In the folding leg of a wheeled robot, the knee's drive unit sits in a body that turns between two cheeks of the shank, 126 mm apart, and carries the thigh; 100 are needed a year. Measured from the knee axis (x along it, y rearward, z up, mm), the drive has a 120 mm flange bearing at x = 7 with twelve M5 on a 109 circle, a 92 body reaching to x = −21 with a 74 tail on to x = −46, and an output at x = 63; a 75 × 95 × 10 bearing sits at the other end, outer face at x = −62. The thigh stands on a face at z = 68 with M8 screws at (−19, −4), (−1, −4), (−19, 48) and (19, 48) and 6 mm dowels at (±45, 56), and cables climb through it at (−33, 37) in a 14 mm hole. Peak torque is 400 N·m, the thigh folds 140° forward, and a crossbar of the shank lies 85 below the axis.

One solid body holds drive and bearing in line, so I mill it from 6061-T6: the drive's seat and most of the profile from one end, the bearing's seat from the other. It is a drum of 140 mm diameter and 124 mm length, which leaves 1 mm to each cheek and 15 mm to the crossbar.

The recess for the flange is 121 mm, so 9.5 mm of wall stays round most of it. At 400 N·m each M5 screw carries 400 / 0.0545 / 12 = 610 N. The bearing's bore is 10 mm deep, flush with the end.

Behind the axis the drum runs into a block that forms the thigh's face. The front pair of screws stands at x −19 and −1, because past x = 7 the recess leaves less than 8 mm under that face. There the 18 mm threads have about 22 mm of metal. The cable hole opens into the bore beside the drive's narrower tail. A flat and a shallow slot mark the lower front.

CAD program (CadQuery, mm):

```python
"""Knee drum."""

import math
import cadquery as cq

PITCH = 0.8
CLEARANCE = 5.5
BOND = 0.05  # play of a bonded seat
REAMED = 0.02  # a dowel's slip hole over its size
LEAD = 0.4  # lead-in chamfer


def polar(radius, angle):
    return radius * math.cos(math.radians(angle)), radius * math.sin(math.radians(angle))


# the knee's module, M120_LONG
D = 120
CUP = 18
NOSE_LENGTH = 22 + CUP
FLANGE, HOUSING_FLANGE = 10, 6  # the reducer's and the housing's thickness
PCD, SCREW, SCREWS = 109, 5, 12
HOUSING = 92
Z_SEAT = -NOSE_LENGTH - FLANGE - HOUSING_FLANGE

DRUM_R = 70
DRUM_RECESS = D + 1
KNEE_HALF = 62
CHEEK_GAP = 1
DRUM_SEAT = 28
DRUM_FACET, DRUM_SLOT = (187, 209), (10, 44, 7, -30)  # angles of the flat; x, length, width and height of its slot
IDLER = (75, 95, 10)
TRUNK_HOLE = 14
BIG_DOWEL = (6, 16)
THIGH_BACK = 70
THIGH_FOOT = 68
THIGH_SCREWS = [(-19, -4), (-1, -4), (-19, 48), (19, 48)]
KNEE_HOLE = (-33, 37)
KNEE_DOWELS = [(-45, 56), (45, 56)]

# Drum with the thigh's foot and the flat low on its front
a, b = (polar(DRUM_R, angle) for angle in DRUM_FACET)
drum = (
    cq.Workplane("YZ")
    .moveTo(*b)
    .threePointArc(polar(DRUM_R, (DRUM_FACET[1] + 360) / 2), (DRUM_R, 0))
    .lineTo(THIGH_BACK, THIGH_FOOT)
    .lineTo(-math.sqrt(DRUM_R**2 - THIGH_FOOT**2), THIGH_FOOT)
    .threePointArc(polar(DRUM_R, 150), a)
    .close()
    .extrude(KNEE_HALF, both=True)
)

# The slot in the flat
x, long, wide, z = DRUM_SLOT
slot = (
    cq.Workplane("XZ", origin=(x, b[0] + 3, z))
    .rect(long, wide)
    .extrude(DRUM_R + b[0] + 3)
    .edges("|Y")
    .fillet(wide / 2 - 0.1)
)
drum = drum.cut(slot)

# Seats for the module at one end and for the idler bearing at the other
seat = KNEE_HALF + CHEEK_GAP + Z_SEAT
idler_r = (IDLER[1] + BOND) / 2
bores = (
    cq.Workplane("XY")
    .polyline([
        (-KNEE_HALF, 0),
        (-KNEE_HALF, idler_r + LEAD),
        (-KNEE_HALF + LEAD, idler_r),
        (-KNEE_HALF + IDLER[2], idler_r),
        (-KNEE_HALF + IDLER[2], (HOUSING + 1) / 2),
        (seat - DRUM_SEAT, (HOUSING + 1) / 2),
        (seat - DRUM_SEAT, HOUSING / 2),
        (seat - LEAD, HOUSING / 2),
        (seat, HOUSING / 2 + LEAD),
        (seat, DRUM_RECESS / 2),
        (KNEE_HALF, DRUM_RECESS / 2),
        (KNEE_HALF, 0),
    ])
    .close()
    .revolve(360, (0, 0, 0), (1, 0, 0))
)
drum = drum.cut(bores)

# Threads for the module, and room for its own screws
seat_plane = cq.Workplane("YZ", origin=(seat, 0, 0))
drum = (
    drum.copyWorkplane(seat_plane)
    .polarArray(PCD / 2, 180 / SCREWS, 360, SCREWS)
    .circle(SCREW / 2)
    .cutBlind(-(2 * SCREW + 3.5 * PITCH))
    .copyWorkplane(seat_plane)
    .pushPoints([(0, -PCD / 2), (0, PCD / 2)])
    .circle(CLEARANCE / 2)
    .cutBlind(-1.5)
)

# Threads, dowel holes and cable hole under the thigh
foot_plane = cq.Workplane("XY", origin=(0, 0, THIGH_FOOT))
result = (
    drum.copyWorkplane(foot_plane)
    .pushPoints(THIGH_SCREWS)
    .circle(8 / 2)
    .cutBlind(-18)
    .copyWorkplane(foot_plane)
    .pushPoints(KNEE_DOWELS)
    .circle((BIG_DOWEL[0] + REAMED) / 2)
    .cutBlind(-(BIG_DOWEL[1] / 2 + 1))
    .copyWorkplane(foot_plane)
    .pushPoints([KNEE_HOLE])
    .circle(TRUNK_HOLE / 2)
    .cutBlind(-(THIGH_FOOT - TRUNK_HOLE / 2))
)
```
